A battery of 2.75 g sits on the underside of a small toy drone's circuit board while the drone is being assembled upside down, and afterwards rests on the floor of its shell. This part joins the two: it holds the battery's flat, film-covered top, 14 x 20 mm, to the board's underside, 2.45 mm above, and keeps the battery from rattling or striking the board in falls from 1.5 m. Small soldered parts surround the middle of the board and must stay clear. Yearly need: 200,000.

The gap varies with the shells and the pouch, so the joint has to be springy as well as sticky. Foam with adhesive on both faces does both jobs in one piece, and it is die cut from sheet.

At 3 mm it is thicker than the 2.45 mm gap. Closing the shell squeezes it by 0.55 mm, or 18 %, which keeps the battery pressed down on the floor without loading the pouch hard. A pad as thin as the gap wouldn't press on it at all.

It measures 6 x 8 mm and sits in the middle, leaving the rest of the board's underside free for soldered parts. Its 48 mm² would carry the battery easily even if the board were turned over and it hung: 0.027 N / 48 mm² is 0.6 kPa. The corners are rounded to 0.5 mm. How well it cushions a fall onto the back is still to be tested.

The model, in CadQuery:

```python
"""Foam pad."""

import cadquery as cq

PAD_W, PAD_L, PAD_T, PAD_R = 6, 8, 3, 0.5  # sticky on both faces, and squeezed by a fifth

result = (
    cq.Workplane("XY")
    .rect(PAD_W, PAD_L)
    .extrude(PAD_T)
    .edges("|Z")
    .fillet(PAD_R)
)
```
